The wearer of a walking robot leans against a flat metal back plate, and this part cushions his upper back. Heights are above the hip axis, widths from the middle. The space runs from 205 to 530 mm. Lower pads at each side begin at 73 mm out and end 470 mm up, with faces 11.5 mm off the plate; above them, from 474 mm, shoulder straps and their pads begin at 56 mm out, with faces 15 mm off the plate. Eight stud ends stand 1 mm out of the plate at ±60 mm, 235, 301, 329 and 395 mm up. The plate has three windows here, shut 5 mm behind its face: two 92 mm wide and 68 mm tall, with their middles 268 and 362 mm up, and one 140 mm wide and 44 mm tall at 452 mm. On rising from a chair the plate can press with about 250 N. The pad must come off for washing. Fifty a year.

The pad fills the space between its neighbours, so the back meets a nearly even surface. It is 144 mm wide below and narrows from about 425 mm up to 104 mm, to pass between the shoulder straps; it is 300 mm tall in all.

At 12 mm thick it lies 0.5 mm above the side pads, with no step that can be felt, and it buries the 1 mm studs. The shoulder straps' pads stand 3 mm above it, a soft step at its narrow top. Of its roughly 40,000 mm², the plate's windows leave about 22,500 mm² backed by metal. If the mesh over the windows carries nothing, 250 N makes about 11 kPa.

Spacer mesh lets air through behind the back and dries after washing. The outline is cut from flat sheet and its edges are sealed. Corners of 20 to 40 mm radius do not lift or fray. Hook-and-loop tape holds it, so it comes off by hand and leaves nothing hard near the spine.

The model, in CadQuery:

```python
"""Back pad. y = 0 is its middle, 365 mm above the hip axis; z = 0 lies on the back plate, and z runs toward the wearer."""

import cadquery as cq


def both(half):
    """A right half, from the bottom up, and its mirror image."""
    return half + [(-x, y) for x, y in reversed(half)]


cushion = (
    cq.Workplane("XY")
    .polyline(both([(72, -150), (72, 70), (52, 106), (52, 150)]))
    .close()
    .extrude(12)
)
cushion = (
    cushion.edges("|Z")
    .edges(cq.selectors.BoxSelector((-80, 60, -1), (80, 116, 13)))
    .fillet(40)
)
cushion = cushion.edges("|Z and <Y").fillet(20)
cushion = cushion.edges("|Z and >Y").fillet(24)

result = cushion
```
